This part fixes the neck housing of a desktop robot head to an 18 mm oak board; ten are needed a year, for indoor use. Measured from the board's top at the neck's turning axis, the housing has four lugs with rounded ends 11 mm wide, whose undersides lie 13 mm up and whose M3 x 20 screws come down through 15 mm of lug at x ±32, y ±30.5. Between them the housing's floor hangs 8.4 mm above the board, with four screw heads of 4.5 mm under it that reach down to 5.9 mm, at x ±15, y 3.5 and -29.5. A held head can tip the housing with 8.4 N m, and the part should stay within a 110 mm circle.

The flange has to hold four lugs at 13 mm, clear a low floor and pass 8.4 N m into wood. I print it in PETG on its flat underside, which needs no supports and no tooling for ten pieces.

- **Disc:** 100 mm across and 8 mm thick, 0.4 mm under the housing's floor.
- **Posts:** four of 11 mm, as wide as the lugs, rise 5 mm to meet them. Each takes a melted-in M3 insert in a hole 6 mm deep; the screw enters by 5 mm. Tipping pulls on a pair 61 mm from the other: 8.4 / 0.061 / 2 = 69 N a screw.
- **Pockets:** four of 6 mm, 3 mm deep, leave 0.9 mm under the hanging screw heads.
- **Wood screws:** six countersunk 3.5 mm screws on a 90 mm circle, as far out as their heads allow, for the longest lever. At 20 mm long they go 12 mm into the board and don't come through.

CAD program (build123d, mm):

```python
"""Base flange."""

import math
from types import SimpleNamespace
from build123d import *

Z = Vector(0, 0, 1)
CUT = Mode.SUBTRACT
LEAD = 0.3  # lead-in chamfer
INSERT_L = {2: 4, 2.5: 4, 3: 4, 4: 6}  # heat-set, drawn as melted into their catalogue hole of d + 1; the knurl is about 0.5 larger
MX28 = SimpleNamespace(width=35.6, nose=12, tail=38.6, depth=35.5, core=24, core_tail=32.6, seat=14.75, flange=4, corner=6, tail_corner=6,
                       row=15, rows=(3.5, -13, -29.5), end=(8.5, -35.8), case_screw=2.5, horn_screw=2, horn=22, face=20.5, circle=16, boss=8, socket=-15)
FLANGE_D, FLANGE_T = 100, 8
WOOD_CIRCLE = 90
WOOD_ANGLES = (26.5, 63.5, 116.5, 153.5, 243.5, 296.5)
POST_X, POST_Y, POST_D, POST_H = 32, 30.5, 11, 5
HEAD_POCKET = (6, 3)  # diameter and depth, under the screw heads that hang from the housing's floor


def polar(radius, degrees):
    return radius * math.cos(math.radians(degrees)), radius * math.sin(math.radians(degrees))


def boss(d, start, way, length, mode=Mode.ADD):
    add(Solid.make_cylinder(d / 2, length, Plane(start, z_dir=way)), mode=mode)


def bore(d, mouth, way, depth, lead=0.0):
    """A hole from its mouth along way, with a lead-in chamfer."""
    boss(d, mouth, way, depth, CUT)
    if lead:
        add(Solid.make_cone(d / 2 + lead, d / 2, lead, Plane(mouth, z_dir=way)), mode=CUT)


def insert_hole(size, mouth, way, spare=2):
    bore(size + 1, mouth, way, INSERT_L[size] + spare)


def case_holes(servo, rows=None, end=True):
    """Flange holes of a bus servo, in its own x and y."""
    return [(s * servo.row, y) for s in (-1, 1) for y in (servo.rows if rows is None else rows)] + [(s * servo.end[0], servo.end[1]) for s in (-1, 1) if end]


WOOD_SCREWS = [polar(WOOD_CIRCLE / 2, angle) for angle in WOOD_ANGLES]
POSTS = [(i * POST_X, j * POST_Y) for i in (-1, 1) for j in (-1, 1)]
YAW_SCREWS = case_holes(MX28, MX28.rows[::2], end=False)

with BuildPart() as part:
    boss(FLANGE_D, (0, 0, 0), Z, FLANGE_T)
    chamfer(part.edges().filter_by(GeomType.CIRCLE), 0.5)
    for x, y in POSTS:
        boss(POST_D, (x, y, FLANGE_T - 1), Z, POST_H + 1)
    chamfer([face.outer_wire().edge() for face in part.faces().group_by(Axis.Z)[-1]], LEAD)  # eases the posts' top rims
    for x, y in POSTS:
        insert_hole(3, (x, y, FLANGE_T + POST_H), -Z)
    for x, y in YAW_SCREWS:
        bore(HEAD_POCKET[0], (x, y, FLANGE_T), -Z, HEAD_POCKET[1])
    with Locations(*[(x, y, FLANGE_T) for x, y in WOOD_SCREWS]):
        CounterSinkHole(1.9, 3.5, FLANGE_T, counter_sink_angle=90)

result = part.part
```
